Under the deck of a small towed stand, a wheel runs on a floor rail between two side plates. This piece closes one end of the fork and ties it to the deck, while a bent plate does the same at the other end, 316 mm away over the outer faces. Heights are from the floor: the rail's top is at 115 mm, the deck's underside at 346 mm, and the side plates, 10 mm thick with their outer faces 146 mm apart, reach from 141 to 255 mm. The wheel carries up to 3 kN, 193 mm from this piece's outer face, and the end buffer can push the fork along the rail with 4 kN. The side plates and the bent plate are mild steel S235, the deck is structural steel S355, and twelve stands are built a year.

A plain rectangle does this job. It is 146 mm wide, flush with the side plates' outer faces, so they butt against it and can be welded inside and out. It is 205 mm high and runs from their lower edges to the deck, which leaves 26 mm over the rail.

The wheel puts only 39 percent of its 3 kN on this end. The buffer's push matters more, because it bends the 91 mm between side plates and deck. If each end takes half, the moment is 2000 × 91 / 2 = 91 N m. On a section 146 × 10 mm that gives 37 N/mm², easy for S235.

At 10 mm it is as thick as the side plates, so the same plate serves for both, and the welds join equal sections. It is laser-cut, without holes.

The model, in build123d:

```python
"""Fork hanger, drawn lying flat.

x runs across the rail, y up from the lower edge, which is 141 mm above the floor; z = 0 is the outer face.
"""

from build123d import *

def both(size):
    return (-size, size)


CHEEK_TOP = 331
HITCH_T = 15
LOW_Z = CHEEK_TOP + HITCH_T
FORK_W = 146
FORK_Z = (141, 245)
FORK_T = 10


def span(xs, ys, radius=0, mode=Mode.ADD):
    with Locations((sum(xs) / 2, sum(ys) / 2)):
        if radius:
            RectangleRounded(abs(xs[1] - xs[0]), abs(ys[1] - ys[0]), radius, mode=mode)
        else:
            Rectangle(abs(xs[1] - xs[0]), abs(ys[1] - ys[0]), mode=mode)


xs = both(FORK_W / 2)
ys = (0, LOW_Z - FORK_Z[0])
t = FORK_T
radius = 0

with BuildPart() as blank:
    with BuildSketch():
        span(xs, ys, radius)
    extrude(amount=t)

result = blank.part
```
